A mash stirrer consists of a blade and the piece you are to design, which hangs the blade from a coupling sleeve and turns it.

Heights are from the inside floor of the beaker. The sleeve's bore is 6.1 mm and starts at 269.2. A 2 mm spring pin, 12 mm long, must cross your piece at 278.2; it rides in slots in the sleeve, carries the weight and passes the torque. The driving spindle ends at 292.2, and the sleeve lifts everything 2.5 mm on release. The blade has a 6.1 mm hole, and its underside belongs at 5.7. The lower end must stay at least 3 mm off the floor.

Normal torque is 0.05 N m at 115 rpm; a jam gives 1.35 N m. Hot, slightly sour mash, washed after every run. With twelve in each machine, that makes 720 a year.

Bright 6 mm bar in stainless 304 already has the size and finish that the 6.1 mm sleeve wants, so the rod is sawn to length and hardly machined. The blade is welded on, which leaves no thread for mash to sit in.

The rod is 285 mm long. Its lower end hangs 4.2 mm above the beaker's floor, with the blade 1.5 mm further up. Its top is 3 mm under the spindle, so the 2.5 mm release lift doesn't touch. A 0.5 mm chamfer there helps it into the sleeve.

The cross hole is 2 mm, drilled in a jig 274 mm from the lower end. It is the weakest section: in a jam, 1.35 N m over about 30 mm³ of remaining torsion modulus gives some 44 MPa nominal, far below yield. A thinner rod would rattle in the sleeve.

The model, in build123d:

```python
"""Stirrer rod, its lower end on z = 0, which is 4.2 above the beaker's inside floor.

DECK_Z, BEAKER_Z, ROD_TOP, ROD_PIN_Z and STIRRER_Z are heights above the bench, which lies 153.8 below that floor.
"""

from build123d import *

ON = (Align.CENTER, Align.CENTER, Align.MIN)
DECK_Z = 268
BEAKER_H = 125
BEAKER_T = 0.8
BEAKER_PROUD = 10
BEAKER_Z = DECK_Z + BEAKER_PROUD - BEAKER_H
ROD_D, ROD_TOP = 6, 443
PIN_D = 2
ROD_PIN_Z = 432
STIRRER_Z = BEAKER_Z + BEAKER_T + 4.2
STIRRER_L = ROD_TOP - STIRRER_Z
length = STIRRER_L

with BuildPart() as bar:
    Cylinder(ROD_D / 2, length, align=ON)
    chamfer(bar.edges().group_by(Axis.Z)[-1], 0.5)
    with Locations(Location((0, 0, length - ROD_TOP + ROD_PIN_Z), (0, 90, 0))):
        Hole(PIN_D / 2)

result = bar.part
```
